- End ring of a dry hull section in a submerged vehicle, where the next section bolts on. Two per vehicle, 8 a year.
- It sits inside an aluminium barrel of 1,200.9 mm inside diameter.
- The mating face brings 24 M12 bolts on a 1,110 mm circle, starting 7.5° from level, and two 16 mm dowels on the same circle, at level on each side. The bolts reach 15 mm into this ring.
- A flat gasket of 1,085.6 mm outside diameter seals inside the bolts. Its inner edge follows the ring. Outside it, round the bolts, lies a 3 mm aluminium stop ring, on which the bolts draw the joint down metal to metal.
- Equipment up to 1,010 mm across slides through.
- Sea outside at about 40 kPa. Bending at the joint: 25 kN·m.

The bore comes first: 1,040 mm lets the equipment through with 15 mm to spare each side, and leaves the gasket a land nearly 23 mm wide. The outside is 1,200.5 mm, 0.4 under the barrel for welding.

Bending puts only about 3.8 kN on the worst bolt (4 × 25 kN·m / (24 × 1.11 m)). The 24 bolts are there to press the gasket evenly, at 145 mm spacing. Aluminium threads want depth, so the ring is 19 mm thick and takes all 15 mm of bolt.

The threads go right through into the dry room, outside the gasket, so the bolts are set in sealant. The dowel holes are reamed to 15.97 mm, so the dowels press in and stay. These holes go right through as well, so the dowels are pressed in with sealant too.

The ring is laser-cut from 5052 plate, which welds to the barrel and stands sea water, then drilled, tapped and reamed.

The model, in CadQuery:

```python
"""Tapped ring."""

import cadquery as cq

T10 = 9.53
T19 = 19.05
WELD_GAP = 0.4  # the ring's outside diameter is this much under the barrel's bore, for welding
HULL_R = 610
BARREL_T = T10
BARREL_R = HULL_R - BARREL_T
RING_BORE = 1040
JOINT_PCD = 1110
JOINT_BOLTS = 24
JOINT_DOWEL = (16, 60)

DOWEL_SEAT_D = JOINT_DOWEL[0] - 0.03  # reamed under size, for a press fit in aluminium


def make_tapped_ring():
    return (
        cq.Workplane("YZ")
        .circle(BARREL_R - WELD_GAP / 2)
        .circle(RING_BORE / 2)
        .polarArray(JOINT_PCD / 2, 180 / JOINT_BOLTS, 360, JOINT_BOLTS)
        .circle(12 / 2)
        .polarArray(JOINT_PCD / 2, 0, 360, 2)
        .circle(DOWEL_SEAT_D / 2)
        .extrude(T19)
    )


result = make_tapped_ring()
```
